Five extinguisher bombs hang from a rack under a multirotor. Two rails, one on each side, carry the rack's cross beams from the landing frame. This part is the left one, seen from the front.

Positions are fore and aft from the rail's middle:
- It lies on two frame tubes at 306 mm each way, held by vertical M5 screws.
- Cross beams hang from it at 185 mm each way, by vertical M6 screws through a 3 mm lug.
- Each beam end pulls down with 225 N in flight and 350 N in a hard landing.
- Screws are tightened from above and must not crush the rail.
- The beams are 20 mm high and lie level with the rail.
- Outdoor use; the rail must unbolt.
- 50 a year.

The beams pull 121 mm inside the supports, so a hard landing bends the rail with 350 N × 121 mm = 42 N m. I take 20 × 2 mm square tube in 6061-T6, the beams' height. At the M6 holes, with the cut-outs taken off, the stress is about 88 MPa. The rail is bolted and never welded, so it keeps its full temper.

To save the hollow section from crushing, each screw runs in a spacer sleeve. The upper wall is opened to 8.2 mm for the M5 sleeves and 10.2 mm for the M6 ones. The lower wall has only the screw's clearance hole, so the sleeve stands on it and the head presses on the sleeve.

The tube is sawn to 670 mm, drilled in a jig and anodised.

The model, in OpenSCAD:

```openscad
// Left rail.

$fn = 96;

eps = 0.01;
CLEAR = [[3, 3.4], [4, 4.5], [5, 5.5], [6, 6.6]];  // clearance holes, ISO 273 medium
TOP_Z = 590;
LEAN = 11;
UPPER_RUNG_Z = 486;
POST_R = 330;
RACK_W = 20;
RACK_WALL = 2;
RAIL_HALF = 335;
BOMB_Y = 185;
CRUSH_D = [[5, 8], [6, 10]];
TOP_Y = POST_R * cos(30);
RUNG_Y = TOP_Y + (TOP_Z - UPPER_RUNG_Z) * tan(LEAN);

// A hole down from the bar's upper face.
module hole(d, depth) {
    translate([0, 0, RACK_W / 2 - depth])
        cylinder(d = d, h = depth + eps);
}

// A screw hole through a rack bar, the upper wall opened for a crush sleeve.
module sleeved(screw) {
    hole(lookup(screw, CLEAR), RACK_W + 1);
    hole(lookup(screw, CRUSH_D) + 0.2, RACK_WALL + 1);
}

module rack_bar(length) {
    rotate([90, 0, 90])
        linear_extrude(length)
            difference() {
                square(RACK_W, center = true);
                square(RACK_W - 2 * RACK_WALL, center = true);
            }
}

difference() {
    rack_bar(2 * RAIL_HALF);
    for (s = [-1, 1]) {
        translate([RAIL_HALF + s * RUNG_Y, 0, 0]) sleeved(5);
        translate([RAIL_HALF + s * BOMB_Y, 0, 0]) sleeved(6);
    }
}
```
